Under a racing quadcopter's four arms lies a plate that closes their clamp and carries the battery. Dimensions run from the frame centre, with x fore and aft.

- Arms rest on its upper face along the 45° diagonals. An M3 screw at (±18.4, ±18.4) mm passes up through plate and arm into a nut above.
- Each arm lifts with 16 N at 95 mm from the centre. That presses its inner end down, and the plate must hold it up.
- A 15 mm strap, centred on x = 0, crosses above the plate and wraps round its side edges to a 35 mm wide battery below.
- A 3 mm rubber pad, glued to the underside clear of all the holes, keeps the battery off the heads of the arm screws, which stand 1.65 mm proud.
- With the plate in place, a 2 mm hex key must reach screws at (±26, ±10) and (±13.5, 0).
- Screws with 5.7 mm heads at (±10, ±10) must come out downward through it.
- Outdoor use, frequent crashes, lowest sensible mass.
- Quantity: 500 a year.

This plate is half of a clamp, a battery tray and an access cover. Flat 2 mm phenolic laminate does all three. It is drilled and routed from sheet, so the many holes cost little.

Four lobes reach out along the diagonals under the arms, with 3.1 mm screw holes that have a 0.3 mm lead-in underneath. The close holes keep the screws upright through plate and arm.

Between the lobes the sides draw in to a waist 33.2 mm across. The strap wraps there, just inside the width of the 35 mm battery, and the lobes keep it from wandering.

Six 2.8 mm holes pass the 2 mm key but keep most of the plate's material. Four 6.0 mm holes let the 5.7 mm screw heads out with 0.15 mm all round. The plate is 60.4 mm long.

The model, in build123d:

```python
"""Bottom plate."""

import math
from build123d import *

M3_CLOSE = 3.1
BUTTON_HEAD_D = 5.7
KEY_WAY_D = 2.8  # lets a 2 mm hex key through the bottom plate to the brace and standoff screws
STACK_WAY_D = BUTTON_HEAD_D + 0.3  # lets a stack screw out through the bottom plate
LEAD_IN = 0.3
PLATE_T = 2.0
ARM_ANGLE = 45
DIAGONAL = math.cos(math.radians(ARM_ANGLE))
CLAMP_R = 26.0  # centre to arm screw
CLAMP_XY = CLAMP_R * DIAGONAL
STACK_PITCH = 20.0  # 20 x 20 mm M3 board stack
POST_X, POST_Y = 26.0, 10.0  # standoff screws, which the key reaches through the plate
BRACE_SCREW_X = 13.5
QUADRANTS = [(-1, -1), (1, -1), (1, 1), (-1, 1)]  # front left, rear left, rear right, front right
CLAMP_HOLES = [(i * CLAMP_XY, j * CLAMP_XY) for i, j in QUADRANTS]
STACK_HOLES = [(i * STACK_PITCH / 2, j * STACK_PITCH / 2) for i, j in QUADRANTS]
POST_HOLES = [(i * POST_X, j * POST_Y) for i, j in QUADRANTS]
BRACE_HOLES = [(-BRACE_SCREW_X, 0), (BRACE_SCREW_X, 0)]
KEY_WAYS = POST_HOLES + BRACE_HOLES
END_X = 30.2
BOTTOM_QUARTER = [(END_X, 9, 4), (26.2, 15, 6), (26.5, 28.4, 6.5), (14, 25.6, 6), (8, 16.6, 6)]
UNDERSIDE = Plane((0, 0, 0), x_dir=(1, 0, 0), z_dir=(0, 0, -1))


def mirrored_in_y(half):
    """A whole outline from the corners of its +y half."""
    return half + [(x, -y, r) for x, y, r in reversed(half) if y]


def mirrored_in_xy(quarter):
    """A whole outline from the corners of its +x +y quarter."""
    return mirrored_in_y(quarter + [(-x, y, r) for x, y, r in reversed(quarter) if x])


def outline(corners):
    """A polygon with each corner rounded to its own radius."""
    with BuildSketch(mode=Mode.PRIVATE) as sketch:
        Polygon(*[(x, y) for x, y, _ in corners], align=None)
        for x, y, radius in corners:
            if radius:
                fillet(sketch.vertices().sort_by_distance((x, y, 0))[0], radius)
    return sketch.sketch


with BuildPart() as plate:
    extrude(outline(mirrored_in_xy(BOTTOM_QUARTER)), amount=PLATE_T)
    with Locations(UNDERSIDE):
        with Locations(*CLAMP_HOLES):
            CounterSinkHole(M3_CLOSE / 2, M3_CLOSE / 2 + LEAD_IN, counter_sink_angle=90)
        with Locations(*KEY_WAYS):
            Hole(KEY_WAY_D / 2)
        with Locations(*STACK_HOLES):
            Hole(STACK_WAY_D / 2)

result = plate.part
```
